- Carries one upper forming roll on its free end; the moving strip turns the roll, so no torque passes through.
- Datum: middle of the roll. The roll is 180 mm wide with a 32 mm bore.
- Two 6207 bearings (35 × 72 × 17 mm), their outer faces at 134 and 376 mm. Each housing has a lip 0.1 mm outside its bearing's outer ring.
- A loose sleeve, bore 32 mm, fills the 44 mm between roll and near bearing.
- An M30 × 1.5 ring nut, 12 mm wide, holds the roll. Rolls are changed on site from the free end.
- Load: 500 N upward at the datum.
- Dry, indoors. 160 a year.

With no torque there are no keyseats; the nut clamps roll, sleeve and bearing ring against one shoulder. For that clamping to reach the ring, the 32 mm seat runs 0.5 mm into the bearing and the thread starts 1 mm inside the roll.

Between the bearings the shaft is 45 mm thick. Its two shoulders keep the bearings apart between the housing lips, which locates the shaft without further nuts, with 0.2 mm of end play in all.

The weakest section is the undercut at the end of the roll seat, 31.4 mm in diameter: 500 N × 134.5 mm / 3,030 mm³ = 22 MPa. C45 bar carries that easily. The shaft is turned, then the seats are ground: the bearings' for a light press fit, the roll's 0.02 mm under size so that rolls slide off by hand.

The part in CadQuery (millimetres):

```python
"""Idle shaft."""

import cadquery as cq

K5 = 0.011
SLIP = 0.02
UNDERCUT_W, UNDERCUT_DEPTH, THREAD_RELIEF = 3, 0.3, 1.15  # at ground shoulders, and where threads run out
RISER_X = (130, 380)
MILL_BEARING = (35, 72, 17)
BEARING_LIP = 4
RING_X = (RISER_X[0] + BEARING_LIP, RISER_X[1] - BEARING_LIP)  # outer faces of a shaft's bearings
SHAFT_D, SEAT_D, SHAFT_THREAD, THREAD_L = 45, 32, 30, 16
SLIP_SEAT_D = SEAT_D - SLIP  # the roll slides on
WIDE_ROLL = 180


def turned(points):
    """Revolves an outline of (place along the axis, radius) about that axis."""
    return cq.Workplane("XY").polyline(points).close().revolve(360, (0, 0), (1, 0))


def stepped(start, steps, lead, shoulders):
    """A solid shaft from (diameter, end) steps, chamfered by lead at its ends and by shoulders at each step."""
    first, (last, end) = steps[0][0] / 2, (steps[-1][0] / 2, steps[-1][1])
    line = []
    for (d, here), (next_d, _) in zip(steps, steps[1:]):
        a, b = d / 2, next_d / 2
        if a < b:
            line += [(here, a), (here, b - shoulders), (here + shoulders, b)]
        else:
            line += [(here - shoulders, a), (here, a - shoulders), (here, b)]
    return turned([(start, 0), (start, first - lead), (start + lead, first), *line, (end - lead, last), (end, last - lead), (end, 0)])


def undercut(d, shoulder, side, depth=UNDERCUT_DEPTH):
    """A groove in the diameter d, on one side (-1 or 1) of a shoulder."""
    floor, edge = d / 2 - depth, shoulder + side * UNDERCUT_W
    return turned([(shoulder, floor), (shoulder, d / 2 + 0.1), (edge, d / 2 + 0.1), (edge, floor)])


roll_w = WIDE_ROLL
bore, _, width = MILL_BEARING
bearing_d = bore + K5
thread_end, seat_end = 1 - roll_w / 2, RING_X[0] + 0.5
near_shoulder, far_shoulder = RING_X[0] + width, RING_X[1] - width
end = RING_X[1] + 2

steps = [
    (SHAFT_THREAD, thread_end),
    (SLIP_SEAT_D, seat_end),
    (bearing_d, near_shoulder),
    (SHAFT_D, far_shoulder),
    (bearing_d, end),
]

result = (
    stepped(-roll_w / 2 - THREAD_L, steps, 1.5, 0.5)
    .cut(undercut(SHAFT_THREAD, thread_end, -1, THREAD_RELIEF))
    .cut(undercut(SLIP_SEAT_D, seat_end, -1))
    .cut(undercut(bearing_d, near_shoulder, -1))
    .cut(undercut(bearing_d, far_shoulder, 1))
)
```
